- Connects the moving tip of a gauge's pressure tube to the tail of its gear sector, and pulls the tail by 1.3 mm over the full scale.
- Turns on two rivets with shoulders 1.8 mm across and 0.8 mm long between their flat faces.
- Rivet centres: nominally 17.8 mm apart at rest. The tube's tip may lie up to 1 mm off either way, so the length has to be set at assembly and then stay put: 0.01 mm moves the pointer 2°.
- Obstacles: the cap on the tube's end has its face 2.5 mm from the tip rivet's centre; a 2.7 mm shaft stands 4.55 mm from the sector rivet's centre.
- Pull: 0.21 N, always in the same direction, because a hairspring takes up the play.
- Works in glycol at -10 to 50 °C.
- Needed: 20,000 a year.

The pull is slight, so the hard part is a length that can be changed once and then holds. I put a ring 9 mm across in the middle of a flat strip. Squeezing or spreading it shifts the rivet holes by up to 1 mm either way, and brass C260 is soft enough to take that set.

In use the ring does not give. Its two sides are 1.2 mm wide and 0.6 mm thick; even 0.105 N each on a 3.9 mm lever is only 0.41 N mm, or about 3 MPa.

The whole part is one flat outline, pierced and blanked from strip. At 0.6 mm it has 0.2 mm of freedom along the 0.8 mm shoulders. The holes are 1.9 mm, so the link turns freely on 1.8 mm.

The ends are 3.8 mm wide. That leaves 0.95 mm of metal round each hole, more than the sheet thickness, and still clears the tube's cap by 0.6 mm.

The model, in CadQuery:

```python
"""Link. Squeezing or spreading the bow sets its length by 1 each way, to suit where the tube's tip came to lie."""

from math import cos, radians, sin
import cadquery as cq

COIL_R = 32
COIL_Y = 11
COIL_A = 875
TUBE_END = 19
LEAD_A = 30
TIP_SEAT = 4
TIP_PIN = 8.5
MODULE = 0.3
PINION_TEETH = 11
SECTOR_TEETH = 176
SECTOR_A = 21
SECTOR_REST = -4.5 * 360 / SECTOR_TEETH
TAIL = 4.55
TAIL_A = -44
LINK_T = 0.6
LINK_W = 3.8
BOW_D = 9
BOW_W = 1.2
LINK_PLAY = 0.1
SHOULDER_D = 1.8


def polar(r, angle):
    return cq.Vector(r * cos(radians(angle)), r * sin(radians(angle)), 0)


COIL = cq.Vector(0, COIL_Y, 0)
COIL_START_A = -180 + LEAD_A
COIL_END_A = COIL_START_A - COIL_A
TIP_MOUTH = COIL + polar(COIL_R, COIL_END_A) + polar(TUBE_END - TIP_SEAT, COIL_END_A - 90)
ARBOR = polar(MODULE * (PINION_TEETH + SECTOR_TEETH) / 2, SECTOR_A)
PINS = [ARBOR + polar(TAIL, SECTOR_A + SECTOR_REST + TAIL_A), TIP_MOUTH + polar(TIP_PIN, COIL_END_A - 90)]
LINK = PINS[1] - PINS[0]

middle = (LINK.Length / 2, 0, 0)
link = (
    cq.Workplane("XY", origin=middle)
    .slot2D(LINK.Length + LINK_W, LINK_W)
    .extrude(LINK_T)
    .moveTo(0, 0)
    .circle(BOW_D / 2)
    .extrude(LINK_T)
    .edges("|Z")
    .filter(lambda e: abs(e.Center().x - middle[0]) < BOW_D / 2)
    .fillet(LINK_T)
    .faces(">Z")
    .workplane(origin=middle)
    .hole(BOW_D - 2 * BOW_W)
    .pushPoints([(-LINK.Length / 2, 0), (LINK.Length / 2, 0)])
    .hole(SHOULDER_D + LINK_PLAY)
)

result = link
```
